This bracket holds a gearmotor and an encoder over a robot's wheel axle. Datum: the axle's axis; x runs outward from the robot's middle.

- Tray top: 16.5 mm above the axle, open beyond x = 69. Slots at x = 40, 32 mm ahead and behind, let M4 screws slide 8 mm fore and aft.
- On the tray at x = 52: nuts 8 mm across and 2 mm high at ±24 mm, pins at ±14 mm.
- Gearmotor: face at x = 66, axis 21 mm to one side and 72 mm up; pilot 22 mm, four M3 on 28 mm. Its belt, at x = 78, pulls up to 190 N toward the axle and is tensioned by moving the bracket.
- Encoder: same face, 21.5 mm to the other side, 50.6 mm up; body 38 mm, pilot 20 mm, three M3 on 30 mm. Its own belt needs separate tensioning, 4 mm.
- A post stands 44.5 mm ahead, the deck 103 mm above; screws under the deck reach down to 96.5 mm.

400 a year, indoors.

Motor and encoder share one face and the tray is flat, so one bend does it: an angle in 3 mm 5052, laser-cut and folded with a 4 mm inside radius. The foot runs inboard, under the motor, because the tray is open on the other side.

Two pressed M4 nuts in the foot take screws from below. The whole bracket slides in the tray's slots to tension the drive belt. The encoder has slots of its own, pointing away from the axle, so its belt is set afterwards. Two long slots in the foot, 8.5 mm wide, clear the nuts and pins on the tray over the whole slide. The length of 80 mm still misses the post at full travel, by 0.5 mm. The encoder's body stands 0.5 mm past the bracket's edge and would just touch there. Where it faces the post, it is first slid fully toward the axle, which leaves 0.8 mm.

At peak, the belt's 182 N downward acts 16 mm outside the foot's heel: 2.9 N m, or 132 N on the two screws. Between and beside the long slots, 27 mm of width remains in all, stressed to about 40 MPa. The gearhead's screw holes are drilled in a jig.

The model, in FreeCAD:

```python
"""Motor bracket. Holds gearmotor and encoder above the axle; two screws from below clamp it in the tray's slots"""

import math
import FreeCAD as App
import Part
from FreeCAD import Vector

CLINCH_HOLE = {3: 4.2, 4: 5.4}  # holes for self-clinching nuts and standoffs
TRAY_Z = 56
TRAY_T = 2
TRAY_TOP = TRAY_Z + TRAY_T
WHEEL_D = 83
AXLE_Z = WHEEL_D / 2
INNER_FACE, OUTER_FACE = 58, 123  # the bearings' faces toward the wheel
BLOCK_T = 12
BLOCK_SCREW, BLOCK_DOWEL = 24, 14
BLOCK_X = (INNER_FACE - BLOCK_T / 2, OUTER_FACE + BLOCK_T / 2)
MOTOR_AT = (21, 72)
ENCODER_REACH = 55
ENCODER_WAY = 113
ENCODER_AT = (ENCODER_REACH * math.cos(math.radians(ENCODER_WAY)), ENCODER_REACH * math.sin(math.radians(ENCODER_WAY)))
MOTOR_PILOT = 22
MOTOR_PCD = 28
ENCODER_PILOT = 20
ENCODER_PCD = 30
MOUNT_X, MOUNT_T, MOUNT_R, MOUNT_L, MOUNT_TOE, MOUNT_LOBE = 66, 3, 4, 80, 32, 22
MOUNT_SCREW = (40, 32)
MOUNT_RELIEF = 8.5
MOUNT_FIT = 0.3
MOUNT_TRAVEL, ENCODER_TRAVEL = 8, 4  # the bracket's slide sets the drive belt's centres from 74 to 76.2; then the encoder slides for its own belt
FACE_SCREW_HOLE = 3.2


def ring(diameter, count, start, centre=(0, 0)):
    angles = [math.radians(start + 360 * k / count) for k in range(count)]
    return [(centre[0] + diameter / 2 * math.cos(a), centre[1] + diameter / 2 * math.sin(a)) for a in angles]


def circles(points, diameter):
    """Cutters for round holes in a plate that lies on XY."""
    return [Part.makeCylinder(diameter / 2, MOUNT_T, Vector(x, y, 0)) for x, y in points]


def slot(centre, travel, diameter, way):
    """Cutter for a slot in a plate that lies on XY; travel is between the centres of its ends."""
    h, r = travel / 2, diameter / 2
    a, b, c, d = Vector(-h, -r, 0), Vector(h, -r, 0), Vector(h, r, 0), Vector(-h, r, 0)
    outline = Part.Wire([
        Part.LineSegment(a, b).toShape(),
        Part.Arc(b, Vector(h + r, 0, 0), c).toShape(),
        Part.LineSegment(c, d).toShape(),
        Part.Arc(d, Vector(-h - r, 0, 0), a).toShape(),
    ])
    cutter = Part.Face(outline).extrude(Vector(0, 0, MOUNT_T))
    cutter.Placement = App.Placement(Vector(centre[0], centre[1], 0), App.Rotation(Vector(0, 0, 1), way))
    return cutter


MOTOR_SCREWS, ENCODER_SCREWS = ring(MOTOR_PCD, 4, 45, MOTOR_AT), ring(ENCODER_PCD, 3, ENCODER_WAY, ENCODER_AT)


def mount_upright():
    """The motor bracket's upright above its bend, in the drive's y and z."""
    foot = TRAY_TOP + MOUNT_T + MOUNT_R - AXLE_Z
    (my, mz), (_, ez), half = MOTOR_AT, ENCODER_AT, MOUNT_L / 2
    points = [(-half, foot), (half, foot), (half, mz + MOUNT_LOBE), (my - MOUNT_LOBE / 2, mz + MOUNT_LOBE), (-half, ez + MOUNT_LOBE)]
    outline = Part.makePolygon([Vector(y, z, 0) for y, z in points + points[:1]])
    upright = Part.Face(outline).extrude(Vector(0, 0, MOUNT_T))
    corners = [e for e in upright.Edges if e.BoundBox.ZLength > MOUNT_T / 2 and e.CenterOfMass.y > ez]
    upright = upright.makeFillet(MOUNT_LOBE - 6, corners)
    cutters = circles([MOTOR_AT], MOTOR_PILOT + MOUNT_FIT)
    # the encoder slides away from the axle
    cutters.append(slot(ENCODER_AT, ENCODER_TRAVEL, ENCODER_PILOT + MOUNT_FIT, ENCODER_WAY))
    middle = ring(ENCODER_PCD / 2, 1, ENCODER_WAY, ENCODER_AT)[0]
    cutters.append(slot(middle, ENCODER_PCD / 2 + ENCODER_TRAVEL, FACE_SCREW_HOLE, ENCODER_WAY))
    cutters += [slot(p, ENCODER_TRAVEL, FACE_SCREW_HOLE, ENCODER_WAY) for p in ENCODER_SCREWS[1:]]
    cutters += circles(MOTOR_SCREWS, FACE_SCREW_HOLE)
    for cutter in cutters:
        upright = upright.cut(cutter)
    return upright


def mount_foot():
    """The motor bracket's foot up to its bend, with the slots that clear the nuts and pins on the tray."""
    foot = Part.makeBox(MOUNT_X - MOUNT_R - MOUNT_TOE, MOUNT_L, MOUNT_T, Vector(MOUNT_TOE, -MOUNT_L / 2, 0))
    corners = [e for e in foot.Edges if e.BoundBox.ZLength > MOUNT_T / 2 and e.CenterOfMass.x < MOUNT_TOE + 1]
    foot = foot.makeFillet(3, corners)
    cutters = [
        slot(p, MOUNT_TRAVEL + BLOCK_SCREW - BLOCK_DOWEL, MOUNT_RELIEF, 90)
        for p in ring(BLOCK_SCREW + BLOCK_DOWEL, 2, 90, (BLOCK_X[0], 0))
    ]
    cutters += circles(ring(2 * MOUNT_SCREW[1], 2, 90, (MOUNT_SCREW[0], 0)), CLINCH_HOLE[4])
    for cutter in cutters:
        foot = foot.cut(cutter)
    return foot


def mount_bend():
    """The quarter turn between foot and upright."""
    x, z = MOUNT_X - MOUNT_R, base + bend

    def at(radius, angle):
        a = math.radians(angle)
        return Vector(x + radius * math.cos(a), -MOUNT_L / 2, z + radius * math.sin(a))

    profile = Part.Wire([
        Part.Arc(at(bend, -90), at(bend, -45), at(bend, 0)).toShape(),
        Part.LineSegment(at(bend, 0), at(MOUNT_R, 0)).toShape(),
        Part.Arc(at(MOUNT_R, 0), at(MOUNT_R, -45), at(MOUNT_R, -90)).toShape(),
        Part.LineSegment(at(MOUNT_R, -90), at(bend, -90)).toShape(),
    ])
    return Part.Face(profile).extrude(Vector(0, MOUNT_L, 0))


base, bend = TRAY_TOP - AXLE_Z, MOUNT_R + MOUNT_T
foot = mount_foot().translated(Vector(0, 0, base))
# x, y, z of the flat plate become y, z, x
stand = App.Placement(Vector(MOUNT_X, 0, 0), App.Rotation(Vector(1, 1, 1), 120))
upright = mount_upright().transformed(stand.toMatrix())
bracket = foot.fuse([mount_bend(), upright]).removeSplitter()

result = bracket
Part.show(result)
```
